A satellite antenna of 50 g stands on an 8 mm aluminium tube, 150 mm long, above one arm of a spraying drone. This part fixes that mast upright on the arm, a 30 mm carbon tube that must not be drilled here. Take the tube's axis as the datum: the mast's lower end sits 24 mm above it.

Along the arm there is free room from 16 mm inboard to 19 mm outboard of the mast, between a hose clip and a hinge. A hose runs below, its top 28 mm under the axis. The mast must come out for repairs, and the compass in the antenna needs it not to turn. The aircraft vibrates and is rinsed daily. Three hundred are needed each year.

Without a hole in the arm, the foot has to grip by friction. It is a slit ring milled from flat 6061-T6 bar, 11 mm thick, which leaves ample room along the arm, and it is anodised.

The ring's wall is 3.5 mm at the sides and bottom, so it ends 18.5 mm below the axis, clear of the hose. An M3 screw through an ear 29.2 mm to the side closes a 1 mm slit.

Above the ring a neck 16 mm wide rises to 44 mm. An 8.1 mm blind bore from its top is 20 mm deep and gives the mast its floor at 24 mm. That leaves 9 mm of metal over the arm's bore. Along the arm the wall beside the mast is only about 1.4 mm, so the M3 set screw that stops it turning enters from the side, where there is 4 mm for its thread.

The model, in CadQuery:

```python
"""Mast foot."""

import cadquery as cq

CLEAR = {2.5: 2.9, 3: 3.4, 4: 4.5, 5: 5.5}
LEAD_IN = 0.5
TUBE_D = 30
PINCH_Y, PINCH_END, PINCH_TOP, PINCH_BOTTOM = 29.2, 33, 5, -8
SLIT = 1
MAST_D = 8
MAST_Z = 24
FOOT_T, FOOT_H, FOOT_HALF, FOOT_SCREW_Z = 11, 44, 8, 35

# (y, z, corner radius)
FOOT_SECTION = [(-18.5, -18.5, 18), (18.5, -18.5, 6), (18.5, PINCH_BOTTOM, 3.2), (PINCH_END, PINCH_BOTTOM, 1), (PINCH_END, PINCH_TOP, 1),
                (21, PINCH_TOP, 3.2), (FOOT_HALF, 20, 6), (FOOT_HALF, FOOT_H, 1), (-FOOT_HALF, FOOT_H, 1), (-FOOT_HALF, 19, 6), (-18.5, 8, 14)]

piece = cq.Workplane("YZ").polyline([p[:2] for p in FOOT_SECTION]).close().extrude(FOOT_T / 2, both=True)
for y, z, radius in FOOT_SECTION:
    piece = piece.edges("|X").edges(cq.selectors.NearestToPointSelector((0, y, z))).fillet(radius)

# Tube bore with its lead-in
piece = piece.faces(">X").workplane(origin=(0, 0, 0)).cskHole(TUBE_D, TUBE_D + 2 * LEAD_IN, 90)

# Pinch screw: clearance above the slit, tapped below
piece = piece.copyWorkplane(cq.Workplane("XY", origin=(0, PINCH_Y, PINCH_TOP))).hole(CLEAR[3], PINCH_TOP)
piece = piece.copyWorkplane(cq.Workplane("XY", origin=(0, PINCH_Y, -SLIT / 2))).hole(3, -PINCH_BOTTOM)

# Mast socket and its tapped screw hole
piece = piece.copyWorkplane(cq.Workplane("XY", origin=(0, 0, FOOT_H))).hole(MAST_D + 0.1, FOOT_H - MAST_Z)
piece = piece.copyWorkplane(cq.Workplane("XZ", origin=(0, -FOOT_HALF, FOOT_SCREW_Z))).hole(3, 5)

# Slit
piece = piece.cut(cq.Workplane("XY").box(2 * FOOT_T, PINCH_END, SLIT).translate((0, PINCH_END / 2, 0)))

result = piece
```
